A wheel drum turns at up to 150 rpm round a fixed shaft, with a motor inside. Design the cover for its hull-side end. It carries one bearing and keeps mud and hosed water out.

Datum: the drum's end face; "in" is into the drum.
- Drum: aluminium, bore 150, outside 166, six M4 threads on a 158 mm circle. O-ring 147 × 1.5.
- Bearing 6005 (25 × 47 × 12): from 3 out to 9 in. It holds the drum endways.
- Seal 30 × 42 × 7: from 11 to 4 out.
- Shaft: 35 mm diameter from 16 to 11.5 out; a wider fixed collar beyond.
- Fixed winding: from 5.5 in, diameters 88 to 124. Fixed cup, 68 mm bore: from 8 in. Rotor: from 9 in, diameters 138 to 146.

The bearing sees 0.7 kN across and 0.2 kN along the shaft. Keep it light.

Bearing, seal and spigot must share one axis, or the seal's lip runs out and leaks. So the cover is turned from aluminium 6061-T6, with these seats cut in one chucking.

A 4 mm flange, 166 mm across, lies on the drum. Behind it a 5 mm long spigot fits the 150 mm bore and carries the O-ring in a groove. Six 4.5 mm holes take the M4 screws.

The bearing's seat is 46.97 mm, tight on the turning outer ring. It sits in a 58 mm boss, which stays clear of the 68 mm cup. A shoulder on one side and a circlip groove on the other hold the bearing endways. The motor warms the cover, and aluminium grows more than steel: after 55 K the seat's 0.03 mm of grip is gone. So the bearing is shrunk in with retaining compound, which keeps the outer ring from creeping when hot.

Outside the seal, the bore narrows to 36 mm round the 35 mm shaft. This 0.5 mm gap, filled with grease, stops most grit before it reaches the lip.

A ring-shaped pocket between boss and spigot takes out metal and leaves a 3.5 mm web, which also clears the winding.

The part in build123d (millimetres):

```python
"""Inner cover."""

import math
from build123d import *

BLOCK_T = 8
CLEAR = {3: 3.4, 4: 4.5, 5: 5.5, 6: 6.6, 8: 9, 10: 11}
BEARING = {"6005": (25, 32, 47, 12), "6903": (17, 21.2, 30, 7), "6803": (17, 19.9, 26, 5), "6001": (12, 17.1, 28, 8), "6204": (20, 28.6, 47, 14)}  # all 2RS, with C3 clearance
CIRCLIP = {25: (23.9, 1.3, 1.2), 28: (29.4, 1.3, 1.2), 47: (49.5, 1.85, 1.75)}  # DIN 471 and 472: the groove's diameter and width, the clip's thickness
ALUMINIUM_SEAT = {name: BEARING[name][2] - tight for name, tight in (("6005", 0.03), ("6204", 0.03), ("6903", 0.02), ("6803", 0.018))}
CHEEK_X = 250
MAZE_D, MAZE_GAP = 35, 0.5  # a greased labyrinth between shaft and cover keeps the grit off the seal
SEAL, SEAL_X, MAIN_X = (30, 42, 7), 264, 272  # the seal's land is induction hardened and plunge ground
OUTER_X = 385
DRUM_X = 275
DRUM_END = 386
DRUM_D = 166
DRUM_BORE = 150
COVER_T, COVER_SCREW_R, COVER_SCREWS = 4, 79, 6


def outline(points, radius=0):
    turn = sum(a[0] * b[1] - a[1] * b[0] for a, b in zip(points, [*points[1:], points[0]]))
    with BuildSketch() as sketch:
        Polygon(*(points if turn > 0 else points[::-1]), align=None)
        if radius:
            fillet(sketch.vertices(), radius)
    return sketch.sketch


def polar(radius, angle):
    return radius * math.cos(math.radians(angle)), radius * math.sin(math.radians(angle))


def ring_of(radius, count, start=0):
    return [polar(radius, start + k * 360 / count) for k in range(count)]


def chamfered(profile):
    """A turned outline as (diameter, z) points, from (diameter, z, chamfer) corners."""
    points = []
    for before, (d, z, *edge), after in zip([profile[-1], *profile], profile, [*profile[1:], profile[0]]):
        here = Vector(d / 2, z)
        points += [here + (Vector(n[0] / 2, n[1]) - here).normalized() * edge[0] for n in (before, after)] if edge else [here]
    return [(2 * p.X, p.Y) for p in points]


def section(profile):
    """Half section for a revolve about z."""
    return Plane.XZ * outline([(d / 2, z) for d, z in chamfered(profile)])


MAIN_END, OUTER_END = (x + BEARING["6005"][3] for x in (MAIN_X, OUTER_X))
COLLAR_END = CHEEK_X + BLOCK_T + 1
SHAFT_CLIP, COVER_CLIP = ((MAIN_END, MAIN_END + CIRCLIP[d][1]) for d in (25, 47))


def from_face(x0, profile):
    """A turned profile, measured from the piece's own face at x0."""
    return [(d, x - x0, *edge) for d, x, *edge in profile]


def groove(d, root, ends):
    return [(d, ends[0]), (root, ends[0]), (root, ends[1]), (d, ends[1])]


COVER_HOLES = ring_of(COVER_SCREW_R, COVER_SCREWS)
SPIGOT, LIP = DRUM_BORE - 0.05, DRUM_BORE - 8
O_GROOVE_D = DRUM_BORE - 2.4
O_GROOVE_W = 2
O_GROOVES = [(x, x + O_GROOVE_W) for x in (DRUM_X + 1, DRUM_END - 2 - O_GROOVE_W)]
WHEEL_SEAT, BOSS_D, BOSS_END, SPIGOT_L = ALUMINIUM_SEAT["6005"], 58, MAIN_END + 4.5, 5
INNER_COVER_PROFILE = from_face(DRUM_X, [
    (MAZE_D + 2 * MAZE_GAP, COLLAR_END + 1, 0.5), (52, COLLAR_END + 1, 1), (52, SEAL_X), (62, DRUM_X - COVER_T), (DRUM_D, DRUM_X - COVER_T, 1), (DRUM_D, DRUM_X), (SPIGOT, DRUM_X),
    *groove(SPIGOT, O_GROOVE_D, O_GROOVES[0]), (SPIGOT, DRUM_X + SPIGOT_L, 0.5), (BOSS_D, DRUM_X + SPIGOT_L), (BOSS_D, BOSS_END, 0.5), (WHEEL_SEAT, BOSS_END, 0.5),
    *groove(WHEEL_SEAT, CIRCLIP[47][0], COVER_CLIP[::-1]), (WHEEL_SEAT, MAIN_X), (SEAL[1], MAIN_X, 0.5), (SEAL[1], SEAL_X), (MAZE_D + 2 * MAZE_GAP, SEAL_X)])
COVER_POCKET = (BOSS_D + 2, LIP, -0.5, SPIGOT_L)


def annulus(inside, outside, low, high):
    """Half section of a ring-shaped pocket."""
    return section([(inside, low), (outside, low), (outside, high), (inside, high)])


with BuildPart() as cover:
    revolve(section(INNER_COVER_PROFILE), Axis.Z)
    revolve(annulus(*COVER_POCKET), Axis.Z, mode=Mode.SUBTRACT)
    with BuildSketch(), Locations(*COVER_HOLES):
        Circle(CLEAR[4] / 2)
    extrude(amount=-COVER_T, mode=Mode.SUBTRACT)

result = cover.part
```
